- The turning plate of a pneumatic rotary table; customers bolt grippers to it.
- Datum: axis, and top of the main bearing's inner ring as z 0; mm.
- Bearing inner ring: 20 bore, 23.8 outside. It must be clamped from above.
- Pinion head inside that bore, top at z -1.7: six M3 threads at radius 6.5, the first 30 degrees from a 2.5 dowel at radius 7.5 that stands up to z 0.8.
- Fixed ring around: 29 inside, 46 outside, top at z 1.0; a mark in its edge every 90 degrees, to read the angle against.
- Tooling: eight M5 on a 32 circle; 20 H9 recess; 45 h9 rim; 3 H9 seat for a pin at radius 16, midway between screws.
- A 4 mm tube passes through the middle.
- Top face no higher than z 9.5.
- Loads: 78 N radial, 74 N axial, 2.4 N m tilt, 5.1 N m torque.
- Angle readable to 5 degrees.
- 1,500 a year.

Everything that centres is round and coaxial, so the part is turned from 6061 bar in two chuckings, then drilled and engraved.

Below, a 19.98 mm spigot, 1.5 mm long, centres in the bearing's bore. It ends 0.2 mm above the pinion, so the six screws pull the 23.5 mm hub onto the inner ring and clamp it. They pass through 3.5 mm of metal. Their heads sit in a 19 mm well, flush with the floor of the recess, so a customer's spigot clears them.

The rim is 8 mm thick and runs 0.5 mm above the fixed ring. That gives the M5 holes full-depth thread; 2.4 N m of tilt on one hole is 150 N. If the dowel took the whole 5.1 N m it would see 680 N, about 140 MPa in shear.

The scale is cut into the rim with marks at most 5 degrees apart. Recess, rim and pin slot are cut with room for the anodic coat.

The part in CadQuery (millimetres):

```python
"""Table; its own z 0 is the underside of the rim, 1.5 above the top of the bearing's inner ring.

UPPER_Z and TABLE_Z count from the underside of the whole product.
"""

import cadquery as cq

MOUTH = 0.2  # chamfer at tapped holes
LEAD = 0.3  # lead-in at bores, seats and pilots
PIN_SLOT_L, PIN_DEPTH = 5, 3.5  # for ISO 2338 dowels of 3 mm
UPPER_BEARING, UPPER_Z = (20, 32, 7, 23.8, 24.4), 30.5  # 6804, sealed; locates the table both ways
UPPER_TOP = UPPER_Z + UPPER_BEARING[2]
TABLE_D, RECESS_D, TABLE_SLOT_W = 44.96, 20.035, 3.025  # they locate the load: 45 h9, 20 H9 and 3 H9 once anodising has added 0.01
TABLE_T, TABLE_Z, TABLE_CHAMFER = 8, 39, 1.2
RECESS_DEPTH, RECESS_CHAMFER = 4.5, 1
WELL_D, WELL_DEPTH, WELL_CONE = 19, 7.5, 1.3
HUB_D, SPIGOT_D, SPIGOT_L = 23.5, 19.98, 1.5
LOAD_THREAD, LOAD_R, LOAD_COUNT = 5, 16, 8
SLOT_ANGLE = 180 / LOAD_COUNT
THROUGH_D = 5  # hollow centre for the user's wires and tubes
HUB_HOLE_D = 3.4
HUB_SCREW_R = 6.5
HUB_SCREW_COUNT = 6
HUB_SCREW_ANGLE = 30
DOWEL_R = 7.5
DOWEL_SLIP_D = 2.53
TICKS = [(0, 4), *((a, 2) for a in (2, 4, 6, 8, 37, 39, 41, 43)), *((a, 3) for a in range(10, 36, 5))]  # angle past a hole, length
TICK_D, TICK_DEPTH = 0.794, 0.1  # round-bottomed and wider than a scribed line

r, hub_z, foot_z = TABLE_D / 2, UPPER_TOP - TABLE_Z, UPPER_TOP - SPIGOT_L - TABLE_Z
step_z, well_z = TABLE_T - RECESS_DEPTH, TABLE_T - WELL_DEPTH

table = (
    cq.Workplane("XZ")
    .polyline([
        (THROUGH_D / 2, foot_z), (SPIGOT_D / 2 - LEAD, foot_z), (SPIGOT_D / 2, foot_z + LEAD),
        (SPIGOT_D / 2, hub_z), (HUB_D / 2, hub_z), (HUB_D / 2, 0),
        (r, 0), (r, TABLE_T - TABLE_CHAMFER), (r - TABLE_CHAMFER, TABLE_T),
        (RECESS_D / 2 + RECESS_CHAMFER, TABLE_T), (RECESS_D / 2, TABLE_T - RECESS_CHAMFER),
        (RECESS_D / 2, step_z), (WELL_D / 2, step_z - WELL_CONE), (WELL_D / 2, well_z),
        (THROUGH_D / 2 + LEAD, well_z), (THROUGH_D / 2, well_z - LEAD),
    ])
    .close()
    .revolve(360, (0, 0, 0), (0, 1, 0))
)

# holes and pin slot for the load
table = (
    table.faces(">Z").workplane(origin=(0, 0, 0))
    .polarArray(LOAD_R, 0, 360, LOAD_COUNT)
    .cskHole(LOAD_THREAD, LOAD_THREAD + 2 * MOUTH, 90)
    .polarArray(LOAD_R, SLOT_ANGLE, 360, 1)
    .slot2D(PIN_SLOT_L, TABLE_SLOT_W)
    .cutBlind(-PIN_DEPTH)
)

# screws and dowel in the hub
table = (
    table.faces("<Z").workplane(origin=(0, 0, 0))
    .polarArray(HUB_SCREW_R, HUB_SCREW_ANGLE, 360, HUB_SCREW_COUNT)
    .hole(HUB_HOLE_D)
    .pushPoints([(DOWEL_R, 0)])
    .cskHole(DOWEL_SLIP_D, DOWEL_SLIP_D + 2 * LEAD, 90)
)

for angle, length in TICKS:  # the scale
    table = table.cut(
        cq.Workplane("XY")
        .polarArray(r + TICK_D / 2 - TICK_DEPTH, angle, 360, LOAD_COUNT)
        .circle(TICK_D / 2)
        .extrude(length)
    )

result = table
```
